- Task: drive the hollow input of a robot's roll reducer from a toothed belt, 5 mm HTD, 9 mm wide, with 40 teeth here.
- Datum: the end face of the reducer's input; distances run back from it.
- Input: 52 mm spigot that stands 2.5 mm out of the fixed case; four M4 threads, 8 mm deep, on a 42 mm circle.
- A bearing, 32 mm outside, lies loose in the input's mouth and must be kept in.
- Through the middle runs another drive's hub, 26 mm across, at its own speed.
- That drive's flange, 48 mm across, turns 14 mm behind the datum.
- Belt: centred 7 mm behind the datum. The motor's pulley guides its rear edge; this one must guide the front.
- Load: 7 N m peak, at 3,400 rpm.
- 400 a year; dry belt case.

At 7 N m the belt pulls with only 7 / 0.0318 = 220 N, so aluminium teeth are enough. I turn the pulley from 6061-T6 and mill the forty tooth spaces and the screw holes in one set-up, so that they run true to each other.

A recess, 52 mm across and 1.5 mm deep, centres it on the spigot and leaves 1 mm to the fixed case. Behind the datum the body is 12.5 mm long, which clears the other drive's flange by 1.5 mm.

The 29 mm bore lets the 26 mm hub turn freely, yet is smaller than the loose bearing and so keeps it in. Four M4 heads are sunk 7 mm, so nothing stands out toward the neighbouring flange, and 5.5 mm of metal stay under them.

The toothed face is 11 mm wide for the 9 mm belt. One 68 mm rim at the front is all the guiding needed here.

CAD program (CadQuery, mm):

```python
"""Roll pulley. Its z runs forward from its rear face; the brief's datum, the end face of the reducer's input, lies at z = 12.5. The x of the constants runs forward from the robot's elbow axis."""

import math
import cadquery as cq

LEAD = 0.3  # lead-in chamfer
CLEAR = {3: 3.4, 4: 4.5, 5: 5.5, 6: 6.6, 8: 9, 10: 11, 12: 13.5}

ROLL_FLANGE = (38, 48)
ROLL_INPUT_SCREWS = (42, 45, 4, 4)  # pcd, first angle, count, thread
ROLL_INPUT_D = 52
ROLL_INPUT_END = 52.5
CASE_FRONT = 190
ROLL_OUT = CASE_FRONT + ROLL_FLANGE[0]  # x of the roll reducer's output face
BELT_PITCH = 5
PULLEY_FACE = 11
GROOVE_R, GROOVE_DEEP, GROOVE_FLANK, GROOVE_TIP = 1.65, 2.2, 6, 0.5  # the H5M groove of ISO 13050: root radius, depth, flank angle, tip radius
ROLL_TEETH = 40
BELT_PLANES = {"Flange": 135, "Bend": 149, "Roll": 163}  # x of each belt's teeth in the belt case


def tip_d(teeth):
    return round(teeth * BELT_PITCH / math.pi - 1.14, 1)


def rim_d(teeth):
    return round(tip_d(teeth) + 5)


def groove(teeth):
    """One tooth space, opening along x."""
    r, lean = tip_d(teeth) / 2, math.radians(GROOVE_FLANK)
    root = r - GROOVE_DEEP + GROOVE_R  # centre of the root radius
    apex, crest = root - GROOVE_R / math.sin(lean), r - 0.05
    half = (crest - apex) * math.tan(lean)
    side = half + GROOVE_TIP
    tip_y = half + GROOVE_TIP * math.tan((math.pi / 2 - lean) / 2)  # centre of the tip radius
    root_x, root_y = root - GROOVE_R * math.sin(lean), GROOVE_R * math.cos(lean)
    flank_x = crest - GROOVE_TIP + GROOVE_TIP * math.sin(lean)
    flank_y = tip_y - GROOVE_TIP * math.cos(lean)
    return (
        cq.Workplane("XY")
        .moveTo(r + 1, -side)
        .lineTo(crest, -side)
        .lineTo(crest, -tip_y)
        .tangentArcPoint((flank_x, -flank_y), relative=False)
        .lineTo(root_x, -root_y)
        .tangentArcPoint((root_x, root_y), relative=False)
        .lineTo(flank_x, flank_y)
        .tangentArcPoint((crest, tip_y), relative=False)
        .lineTo(crest, side)
        .lineTo(r + 1, side)
        .close()
        .extrude(PULLEY_FACE)
    )


ROLL_INPUT_AT = ROLL_OUT - ROLL_INPUT_END
ROLL_PULLEY_SEAT = ROLL_INPUT_AT - BELT_PLANES["Roll"]

tip_r, rim_r = tip_d(ROLL_TEETH) / 2, rim_d(ROLL_TEETH) / 2
bore_r, seat_r = 29 / 2, ROLL_INPUT_D / 2
front = ROLL_PULLEY_SEAT + 1.5

body = (
    cq.Workplane("XZ")
    .polyline([
        (tip_r - LEAD, 0),
        (tip_r, LEAD),
        (tip_r, PULLEY_FACE),
        (rim_r - LEAD, PULLEY_FACE),
        (rim_r, PULLEY_FACE + LEAD),
        (rim_r, front - LEAD),
        (rim_r - LEAD, front),
        (seat_r + LEAD, front),
        (seat_r, front - LEAD),
        (seat_r, ROLL_PULLEY_SEAT),
        (bore_r + LEAD, ROLL_PULLEY_SEAT),
        (bore_r, ROLL_PULLEY_SEAT - LEAD),
        (bore_r, LEAD),
        (bore_r + LEAD, 0),
    ])
    .close()
    .revolve(360, (0, 0, 0), (0, 1, 0))
)

space = groove(ROLL_TEETH).val()
spaces = (
    cq.Workplane("XY")
    .polarArray(0, 0, 360, ROLL_TEETH)
    .eachpoint(lambda loc: space.moved(loc))
)

pcd, start, count, size = ROLL_INPUT_SCREWS
result = (
    body.cut(spaces)
    .faces("<Z")
    .workplane(origin=(0, 0, 0))
    .polarArray(pcd / 2, start, 360, count)
    .cboreHole(CLEAR[size], 8, 7)
)
```
